- Front ring of a portable brass drum clock. It holds the glass, carries the movement and is the clock's front support on the shelf.
- Datum: the drum's front edge and axis, with z running back.
- Drum: 110 mm outside, bored 108 mm for the first 8 mm. It has two 2.4 mm holes, at 0° and 180°, at z = 2.1.
- Glass: 116 mm across, 4 mm thick at the edge, back face at z = -14.5.
- Dial plate: front face at z = 4.5, with three 2.4 mm holes on a 51.3 mm radius, at 90°, 210° and 330°. A 98 mm dial lies in front of it.
- Between glass and dial sits a sheet cone, 113.7 mm outside behind the glass and 97.3 mm at z = 0.5.
- The rear feet set the shelf 62 mm below the axis.
- Load: about 15 N, the clock's weight. Indoor use, often handled.
- 400 a year.

One ring has to join drum, glass and movement, so I turn it from a short length of thick free-cutting brass tube, with its seats cut in one chucking to keep them concentric.

The skirt is 107.88 mm across and enters the drum by 4.5 mm. Its wall is 4.6 mm thick, which leaves room for three M2 threads from behind and two from the side. The movement therefore comes out with the bezel when two screws are undone.

The glass lies in a rebate 116.4 mm across and 2 mm deep. The 0.2 mm all round is for cement. Behind the ledge the bore tapers from 114.4 to 98.6 mm and clears the cone and the dial.

The widest band is 124 mm across, so it meets the shelf 62 mm below the axis. It carries 600 milled flutes, 0.11 mm deep, which give the fingers a grip. From there the outside flares down to the drum. The ring is polished.

The model, in CadQuery:

```python
"""Bezel."""

from math import cos, degrees, radians, sin, sqrt
import cadquery as cq


def polar(radius, angle, centre=(0, 0)):
    return (centre[0] + radius * cos(radians(angle)), centre[1] + radius * sin(radians(angle)))


DRUM_SEAT_R = 54
SPIGOT_R = DRUM_SEAT_R - 0.06  # the skirt, 0.06 clear of the drum's bore all round
CASE_SCREW_Z, CASE_SCREW_ANGLES = 2.1, (0, 180)
GLASS_R = 58
BEZEL_FRONT = -16.5
GLASS_BACK, GLASS_CEMENT = -14.5, 0.2
BEZEL_R, KNURL_Z = 62, (-13.2, -11.2)
FLUTES, FLUTE_R, FLUTE_DEPTH, BAND_R = 600, 0.5, 0.11, 61.4
SKIRT_END, BEZEL_BORE_R, BEZEL_SCREW_R, BEZEL_TAP_L = 4.5, 49.3, 51.3, 4.2
BEZEL_SCREWS = [polar(BEZEL_SCREW_R, a) for a in (90, 210, 330)]


def radial(angle, r, z):
    """A plane at radius r whose z points outward and whose x points back."""
    return cq.Plane(origin=(*polar(r, angle), z), xDir=(0, 0, 1), normal=(*polar(1, angle), 0))


def knurl():
    """The fluted edge of the bezel's band."""
    half = degrees(sqrt(FLUTE_DEPTH * (2 * FLUTE_R - FLUTE_DEPTH)) / BEZEL_R)
    pitch = 360 / FLUTES
    edges = []
    for k in range(FLUTES):
        angle = k * pitch
        start = cq.Vector(*polar(BEZEL_R, angle - half), 0)
        bottom = cq.Vector(*polar(BEZEL_R - FLUTE_DEPTH, angle), 0)
        end = cq.Vector(*polar(BEZEL_R, angle + half), 0)
        following = cq.Vector(*polar(BEZEL_R, angle + pitch - half), 0)
        edges += [cq.Edge.makeThreePointArc(start, bottom, end), cq.Edge.makeLine(end, following)]
    return cq.Wire.assembleEdges(edges)


bezel = (
    cq.Workplane("XZ")
    .moveTo(58.8, BEZEL_FRONT)
    .lineTo(BAND_R, KNURL_Z[0])
    .lineTo(BAND_R, KNURL_Z[1])
    .lineTo(61.2, -10.4)
    .radiusArc((55.4, -2.4), 8)
    .radiusArc((56.1, -0.9), -2)
    .radiusArc((55.2, 0), -0.9)
    .lineTo(SPIGOT_R, 0)
    .lineTo(SPIGOT_R, SKIRT_END)
    .lineTo(BEZEL_BORE_R, SKIRT_END)
    .lineTo(BEZEL_BORE_R, 0.5)
    .lineTo(57.2, GLASS_BACK)
    .lineTo(GLASS_R + GLASS_CEMENT, GLASS_BACK)
    .lineTo(GLASS_R + GLASS_CEMENT, BEZEL_FRONT)
    .close()
    .revolve(360, (0, 0, 0), (0, 1, 0))
)

for a in CASE_SCREW_ANGLES:
    bezel = bezel.cut(cq.Workplane(radial(a, SPIGOT_R, CASE_SCREW_Z)).circle(1).extrude(-6))

# M2 for the dial plate
bezel = bezel.cut(
    cq.Workplane("XY", origin=(0, 0, SKIRT_END)).pushPoints(BEZEL_SCREWS).circle(1).extrude(-BEZEL_TAP_L)
)

band = cq.Solid.extrudeLinear(
    knurl(),
    [cq.Wire.makeCircle(GLASS_R, cq.Vector(0, 0, 0), cq.Vector(0, 0, 1))],
    cq.Vector(0, 0, KNURL_Z[1] - KNURL_Z[0]),
)
bezel = bezel.union(cq.Workplane(obj=band).translate((0, 0, KNURL_Z[0])))

result = bezel
```
